- Makes one of an arm's two air chambers airtight; it lies inside a sleeve of wound thread.
- Datum: the arm's axis at the root face, z along the arm, chamber on the -x side.
- Thread sleeve, inside: a half-round of radius 5.75 mm at z 0 and 3.25 mm at z 40, its flat 0.15 mm from the axis, corners 1.15 mm. Half of the 0.3 mm pitch is open: round the curve to a silicone skin outside, across the flat to the other chamber's thread sleeve and liner.
- Both ends will be closed by plugs made to suit the bore.
- The open section at the root must be at least 27 mm², or the arm curls too weakly.
- Pressure 0.7 bar, at most 1 bar. The liner must lengthen with the arm and recover.
- 40 a year.

The thread holds the pressure, so the liner only has to seal and stretch. Soft silicone, Shore 00-30, does both with little resistance. The wall is 0.75 mm all round, which leaves a half-round bore of 5 mm radius and about 30 mm² at the root. A 1 mm wall would leave less than 25 mm² and miss the 27 mm² needed.

A separate liner would have to be slid into a tapering thread sleeve and glued. I cast it in place instead: the winding core is drawn out toward the wide end, a thinner tapered core goes in, and silicone fills the gap. It passes through the open half of the pitch and cures to the skin outside and, across the flat, to the other chamber's liner, which locks the thread between them. Only one winding core is drawn at a time, so the other chamber is still filled by its core or already lined, and no silicone runs into it. The bore's corners are rounded by 0.4 mm.

The part in CadQuery (millimetres):

```python
"""Right liner."""

import math
import cadquery as cq

ACTIVE_L = 40
ROOT_BORE, TIP_BORE = 10, 5  # across both chambers
LINER_T, THREAD_D = 0.75, 0.15
BORE_CORNER = 0.4


def between(at_root, at_tip, along):
    return at_root + (at_tip - at_root) * along / ACTIVE_L


def root_to_tip(section):
    """A layer, lofted from its section at the root to that at the tip. An actuator lies along z from its root, with x to its left and y toward its soft side."""
    return cq.Workplane(obj=cq.Solid.makeLoft([section(along) for along in (0, ACTIVE_L)]))


def corner_of(radius, flat, corner):
    """Centre of a half-round's upper corner, and the point where that corner meets the round."""
    centre = cq.Vector(flat + corner, math.sqrt((radius - corner) ** 2 - (flat + corner) ** 2))
    return centre, centre * (radius / (radius - corner))


def half_round(along, radius, flat, corner, side=1):
    """A D with round corners; its flat stands off the middle by flat, on the side given."""
    centre, meet = corner_of(radius, flat, corner)
    crest = centre + (cq.Vector(-1, 0) + meet.normalized()).normalized() * corner
    return (
        cq.Workplane("XY", origin=(0, 0, along))
        .moveTo(side * flat, -centre.y)
        .threePointArc((side * crest.x, -crest.y), (side * meet.x, -meet.y))
        .threePointArc((side * radius, 0), (side * meet.x, meet.y))
        .threePointArc((side * crest.x, crest.y), (side * flat, centre.y))
        .close()
        .val()
    )


def chamber_section(along, grown, side):
    """An arm's chamber, grown outward by the layers round it."""
    return half_round(along, between(ROOT_BORE, TIP_BORE, along) / 2 + grown, LINER_T + THREAD_D - grown, BORE_CORNER + grown, side)


inside = 0
outside = LINER_T
side = -1

result = root_to_tip(lambda along: chamber_section(along, outside, side)).cut(
    root_to_tip(lambda along: chamber_section(along, inside, side))
)
```
